Needed: 800 a year of the front wall for a small robot's leg. The foot rolls about a fore-and-aft axis at the leg's lower end, and this wall carries the front end of that axis.

- Heights are measured down from the leg's top face, in mm; the centre line is the other datum.
- The roof of the leg is 3 thick, with a notch 6.1 wide on the centre line.
- Side walls are 3 thick and 18.7 apart outside. Their fingers come through from 7 to 11.5, 16 to 22 and 27.5 to 33.5.
- A brass sleeve, 6 outside, is fixed to the foot and turns in this wall at 33. It carries about 1.3 N, and the foot rolls up to 65°.
- The foot's sole lies 17 below that axis.
- Inside the leg, two servo screws with 4.8 heads sit on the centre line, at 13.8 and 41.6, and must be driven from the front.

The load on the pivot is small: 1.3 N over 6 x 3 mm is 0.07 MPa. Brass can therefore run directly in laser-cut 3 mm MDF, with no bush. The hole is 6.25, which leaves 0.25 of play.

The wall ends at 38.5, which clears the head of the screw at 41.6 by 0.7, and 2.4 mm of wood remains under the hole. That is enough, because the leg's weight presses the hole's upper side onto the sleeve. The bottom corners are 10.8 from the axis and clear the sole at any roll angle.

For the screw at 13.8 I cut an upright window with round ends, 9 x 15, from 7 to 22 below the top. It passes the 4.8 head and the driver. A wider one would eat into the strips beside the finger notches, which are down to 1.85 mm. The notches have 0.1 of play for glue, and one 6 mm tab enters the roof.

The model, in FreeCAD:

```python
"""Leg front."""

import FreeCAD as App
import Part
from FreeCAD import Vector

SHEET = 3
GLUE_PLAY = 0.1  # a glued finger in its notch
SERVO_W = 12.2
SERVO_PLAY = 0.5  # between the leg's side walls
SLEEVE_D = 6
SLEEVE_PLAY = 0.25
LEG_W, LEG_H = SERVO_W + SERVO_PLAY + 2 * SHEET, 38.5
LEG_PIVOT = 33
LEG_FINGERS = ((7, 11.5), (16, 22), (27.5, 33.5))  # from, to
LEG_TAB = 6
LEG_WINDOW_W, LEG_WINDOW_H, LEG_WINDOW_DROP = 9, 15, 14.5


def leg_end(height, fingers):
    """Outline of a leg's front or rear, hanging from y = 0: one tab on top, notches for the sides' fingers."""
    x = LEG_W / 2
    half = [(LEG_TAB / 2, 0), (LEG_TAB / 2, -SHEET), (x, -SHEET)]
    for start, end in fingers:
        top, bottom = -start + GLUE_PLAY / 2, -end - GLUE_PLAY / 2
        half += [(x, top), (x - SHEET, top), (x - SHEET, bottom), (x, bottom)]
    half.append((x, -height))
    points = [Vector(-px, py, 0) for px, py in half]
    points += [Vector(px, py, 0) for px, py in reversed(half)]
    return Part.Face(Part.makePolygon(points + points[:1]))


def upright_slot(height, width, y):
    """Outline of a round-ended slot along y, centred on (0, y)."""
    r = width / 2
    top, bottom = y + height / 2 - r, y - height / 2 + r
    return Part.Face(Part.Wire([
        Part.LineSegment(Vector(r, bottom, 0), Vector(r, top, 0)).toShape(),
        Part.Arc(Vector(r, top, 0), Vector(0, top + r, 0), Vector(-r, top, 0)).toShape(),
        Part.LineSegment(Vector(-r, top, 0), Vector(-r, bottom, 0)).toShape(),
        Part.Arc(Vector(-r, bottom, 0), Vector(0, bottom - r, 0), Vector(r, bottom, 0)).toShape(),
    ]))


front = leg_end(LEG_H, LEG_FINGERS).extrude(Vector(0, 0, SHEET))
window = upright_slot(LEG_WINDOW_H, LEG_WINDOW_W, -LEG_WINDOW_DROP)
front = front.cut(window.extrude(Vector(0, 0, SHEET)))  # lets a driver reach the ankle servo's ear
pivot = Part.makeCylinder((SLEEVE_D + SLEEVE_PLAY) / 2, SHEET, Vector(0, -LEG_PIVOT, 0))
front = front.cut(pivot)  # the pivot sleeve turns in it

result = front
Part.show(result)
```
